Driving wheel of a toy robot, whose links also take their motion from it. Distances are along the axle from the tyre's inner face, outward positive, in mm.
- Axle: 31.5 above the floor. Its square end, 5 mm across at the tip and widening by 0.7° a side to 5.4 at the inner end, runs from −13.5 to 3.5, with a sprung barb, 2.4 wide and 0.6 high, from −3 to −1 on one flat. A key 1.8 wide, 3.35 from the axis, runs from −13.5 to −3.5 opposite.
- The barbs at the axle's two ends point opposite ways; the two wheels must drive their links half a turn apart.
- Links: four layers of 2 mm board with 8.8 holes, from 10.65 to 19.1, circling at radius 17.
- Snap pin retaining them: shank 6 × 2.4, neck 4.6 × 1.6, barb 5.4.
- Torque: 0.34 N m by hand.
- A child fits it, and removes it with a screwdriver.
- 100,000 a year.

Two wheels from one mould can drive half a turn apart because the axle's barbs already point opposite ways. I put the crank on the barb's side of the hub and the keyway opposite. A wheel offered up the wrong way stops on the key, 10 mm short.

The wheel is ABS, 63 mm across and 9 mm wide, with walls of about 1.2 mm and 120 shallow ribs for tread. The hub is 9.8 mm across and reaches inward to the square's inner end, which spreads the 0.34 N m. A window in it takes the barb and lets a screwdriver tip press it free.

At radius 17 mm a hollow 12 mm boss rises 1.5 mm past the tyre and carries an 8.5 mm spigot, 8.75 mm long, for the four layers. The pin's shank bottoms in the spigot, so its head cannot clamp the board. One slide forms the window. In the dish the boss thins outward, but in the hollow behind the rim it thins inward, from 12 mm across at 7.8 to 11.8 mm at 0.8, because the core there leaves inward. With the dish's taper all round, it would widen inward from 11.8 mm at 7.8 to 12 mm at 2, and catch on that core with an undercut of 0.1 mm.

The part in build123d (millimetres):

```python
"""Drive wheel. Z = 0 is the tyre's inner face; the crank lies on +X."""

from math import cos, radians, sin, tan
from build123d import *

BOARD = 2
WALL = 1.5  # the wall that the pin snaps behind, and the end of the boss
DRAFT, RIB_DRAFT, BOSS_DRAFT = 1, 0.55, 0.7  # degrees
LEAD_IN = 0.3
WHEEL_R = 31.5
CRANK = 17
WHEEL_X, WHEEL_W = 36, 9
LINK_GAP = 1.5  # between wheel and link
LAYER_GAP = 0.15  # on each side of a layer of board on its spigot
END_PLAY = 0.4
STACK = 4 * BOARD + 5 * LAYER_GAP  # link, two discs and link
PIN_L = BOARD + END_PLAY
PIN_SEAT_D = 6.1
SOCKET_D = 4.7
BARB_ROOM = 6
PIVOT_D = 8.5
THRUST_D = 12
TREAD_RIBS, TREAD_H = 120, 0.4
WHEEL_WALL = 1.2
DISH_R, DISH_FLOOR_R, DISH_H = 19.5, 18.3, 7
HUB_X, HUB_D, HUB_PLAY = 22.5, 9.8, 0.1
CRANK_RIB = 0.9
SQUARE, SQUARE_R, AXLE_END = 5, 0.8, 39.5
LATCH_AT = 33
LATCH_END = 35
LATCH_W = 2.4
LATCH_PLAY = 0.3
KEY_L, KEY_W, KEY_R, KEY_PLAY = 10, 1.8, 3.35, 0.15  # opposite the latch: a wheel that is turned wrongly stops this far short


def polar(origin, length, angle):
    return (origin[0] + length * cos(radians(angle)), origin[1] + length * sin(radians(angle)))


def turned(points):
    """A solid of revolution about Z from its section (radius, z)."""
    with BuildPart() as part:
        with BuildSketch(Plane.XZ):
            Polygon(*points, align=None)
        revolve(axis=Axis.Z)
    return part.part


def peg(at, diameter, start, end, draft=BOSS_DRAFT):
    """A boss or a core pin along Z that has this diameter at start and thins toward end."""
    tip = diameter / 2 - abs(end - start) * tan(radians(draft))
    return Pos(*at) * turned([(0, start), (diameter / 2, start), (tip, end), (0, end)])


def rib(x0, x1, y0, y1, start, end, draft=RIB_DRAFT):
    """A rib or a core blade along Z that has these sizes at start and thins toward end."""
    less = 2 * abs(end - start) * tan(radians(draft))
    with BuildPart() as part:
        for z, shrink in ((start, 0), (end, less)):
            with BuildSketch(Plane.XY.offset(z)), Locations(((x0 + x1) / 2, (y0 + y1) / 2)):
                Rectangle(abs(x1 - x0) - shrink, abs(y1 - y0) - shrink)
        loft(ruled=True)
    return part.part


def pin_seat():
    """The stepped hole that takes a pin in the end of a spigot, from Z = 0: the shank's seat, and the wall that the barb snaps behind."""
    seat, r, through = PIN_SEAT_D / 2, SOCKET_D / 2, -PIN_L - WALL - 0.3
    return turned([(0, 0), (seat + LEAD_IN, 0), (seat, -LEAD_IN), (seat - 0.02, -PIN_L), (r + 0.2, -PIN_L), (r, -PIN_L - 0.2), (r, through), (0, through)])


def spigot():
    """It stands on Z = 0 and carries four layers of board, which the pin in its end keeps on and can't clamp."""
    r, taper = PIVOT_D / 2, STACK / 2 * tan(radians(RIB_DRAFT))
    return turned([(0, 0), (r + taper, 0), (r - taper, STACK - LEAD_IN), (r - taper - LEAD_IN, STACK), (0, STACK)])


def spigot_bore():
    """The pin's seat in a spigot, and the room for its barb, which is open through the end of the boss behind."""
    return Pos(0, 0, STACK) * pin_seat() + peg((0, 0), BARB_ROOM, -WALL, STACK - PIN_L - WALL)


def tread(z, less):
    """The ribbed outline of the tyre at this height."""
    pitch, top = 360 / TREAD_RIBS, WHEEL_R - less
    points = [polar((0, 0), r, pitch * (k + share)) for k in range(TREAD_RIBS) for r, share in ((top, -0.22), (top, 0.22), (top - TREAD_H, 0.5))]
    with BuildSketch(Plane.XY.offset(z)) as sketch:
        Polygon(*points, align=None)
    return sketch.sketch


def square_core(size, start, end, draft=0):
    """A square with round corners along Z that has this size at start and grows toward end."""
    with BuildPart() as part:
        for z, more in ((start, 0), (end, abs(end - start) * tan(radians(draft)))):
            with BuildSketch(Plane.XY.offset(z)):
                RectangleRounded(size + 2 * more, size + 2 * more, SQUARE_R + more)
        loft(ruled=True)
    return part.part


def latch_window(reach):
    """From the middle of the hub outward along X. A screwdriver's tip presses the latch in through it."""
    half = LATCH_W / 2 + LATCH_PLAY
    with BuildPart() as part:
        with BuildSketch(Plane.YZ), Locations((0, LATCH_AT - LATCH_PLAY - WHEEL_X)):
            Rectangle(2 * half, LATCH_END - LATCH_AT + 2 * LATCH_PLAY, align=(Align.CENTER, Align.MIN))
        extrude(amount=reach)
    return part.part


floor, hub_end, boss_top = WHEEL_W - DISH_H, HUB_X - WHEEL_X, WHEEL_W + LINK_GAP
rim, under, back = WHEEL_R - TREAD_H - WHEEL_WALL, WHEEL_W - WHEEL_WALL, floor - WHEEL_WALL
with BuildPart() as part:
    loft([tread(0, 0), tread(WHEEL_W, WHEEL_W * tan(radians(DRAFT)))], ruled=True)
    # the dish in its outer face, and the crank's boss, which thins outward there
    add(turned([(0, floor), (DISH_FLOOR_R, floor), (DISH_R - 0.1, WHEEL_W - 0.4), (DISH_R + 0.3, WHEEL_W), (0, WHEEL_W)]), mode=Mode.SUBTRACT)
    boss = THRUST_D / 2
    add(Pos(CRANK, 0) * turned([(0, floor), (boss, floor), (boss - 0.15, boss_top), (0, boss_top)]))
    # the hollow behind its rim; the boss is left standing in it, and thins inward there, the way that the core leaves
    hollow = turned([(0, 0), (rim, 0), (rim - 0.15, under), (DISH_R + WHEEL_WALL, under), (DISH_FLOOR_R + WHEEL_WALL, back + 0.5), (DISH_FLOOR_R + WHEEL_WALL - 0.5, back), (0, back)])
    add(hollow - Pos(CRANK, 0) * turned([(0, back), (boss - 0.1, back), (boss, under), (0, under)]), mode=Mode.SUBTRACT)
    # the spigot that the links turn on, the boss's bore, and a rib from boss to rim
    add(Pos(CRANK, 0, boss_top) * spigot())
    add(Pos(CRANK, 0, boss_top) * spigot_bore(), mode=Mode.SUBTRACT)
    add(peg((CRANK, 0), THRUST_D - 2 * WHEEL_WALL, 0, boss_top - WALL, DRAFT), mode=Mode.SUBTRACT)
    add(rib(CRANK + boss - WHEEL_WALL / 2, rim + WHEEL_WALL / 2, -CRANK_RIB / 2 - 0.05, CRANK_RIB / 2 + 0.05, under, floor))
    # the hub: a tapered square, with a window for the axle's latch on the crank's side and a keyway opposite
    add(peg((0, 0), HUB_D, back, hub_end))
    add(square_core(SQUARE + HUB_PLAY, AXLE_END - WHEEL_X, hub_end, BOSS_DRAFT), mode=Mode.SUBTRACT)
    add(latch_window(HUB_D), mode=Mode.SUBTRACT)
    half = KEY_W / 2 + KEY_PLAY + 0.1
    add(rib(-KEY_R - KEY_PLAY - 0.1, 0, -half, half, hub_end, hub_end + KEY_L + END_PLAY), mode=Mode.SUBTRACT)

result = part.part
```
